A glass settling cell is open at one end. This part closes it, and is the only thing between the liquid and an aluminium support plate.

- Plate: round seat of 104 diameter, 3.5 deep, with a solid web behind it.
- Glass: flat flange, 65 inside and 100 outside, on the seat's axis. It must stay at least 0.5 clear of the plate.
- Clamping force: about 840 N, even round the flange.
- Pressure: nearly none in use, 0.5 bar in a fault.
- Liquids: acids, ketones, esters and TBP, from 20 to 80 °C.
- The cell is taken off for cleaning and must seal again each time.
- 80 a year.

These liquids and the heat leave PTFE as the sensible choice. It creeps, so it mustn't be the seal itself: an O-ring of 69 x 2.5 does that, in a face groove from 67 to 73.6 diameter, well inside the flange. The groove is 1.9 deep and squeezes the ring by 24 %. Pressure up to the groove's outer wall pushes with 213 N, and I estimate 480 N for the ring, so 840 N is enough.

The disc is 4.5 thick. It stands 1 mm out of the seat and keeps the glass off the plate, and 2.6 mm remains under the groove, backed by the web.

PTFE grows a lot: 103 mm gains about 0.7 over 60 K. At 103 the disc has 1 mm of room in its seat and doesn't buckle. It is turned from rod, and the groove is milled in its face.

The model, in OpenSCAD:

```openscad
// Partition. The wetted end wall of one cell, with the groove for its O-ring.

$fn = 256;

CH = 0.5;
CELL_SEAL = 69;
SEAL_CORD = 2.5;
SEAL_DEEP = 1.9;
SEAL_WIDE = 3.3;
PARTITION_D = 103;
PARTITION_T = 4.5;
eps = 0.01;

// A round plate with both ends chamfered.
module plate(d, t, edge = CH) {
    r = d / 2;
    rotate_extrude()
        polygon([
            [0, 0], [r - edge, 0], [r, edge],
            [r, t - edge], [r - edge, t], [0, t]
        ]);
}

// A face groove, cut down from z = 0; its O-ring springs against the outer wall, and so stays in.
module seal_groove(bore) {
    outer = bore + 2 * SEAL_CORD - 0.4;
    inner = outer - 2 * SEAL_WIDE;
    translate([0, 0, -SEAL_DEEP])
        linear_extrude(SEAL_DEEP + eps)
            difference() {
                circle(d = outer);
                circle(d = inner);
            }
}

module partition() {
    difference() {
        plate(PARTITION_D, PARTITION_T);
        translate([0, 0, PARTITION_T])
            seal_groove(CELL_SEAL);
    }
}

partition();
```
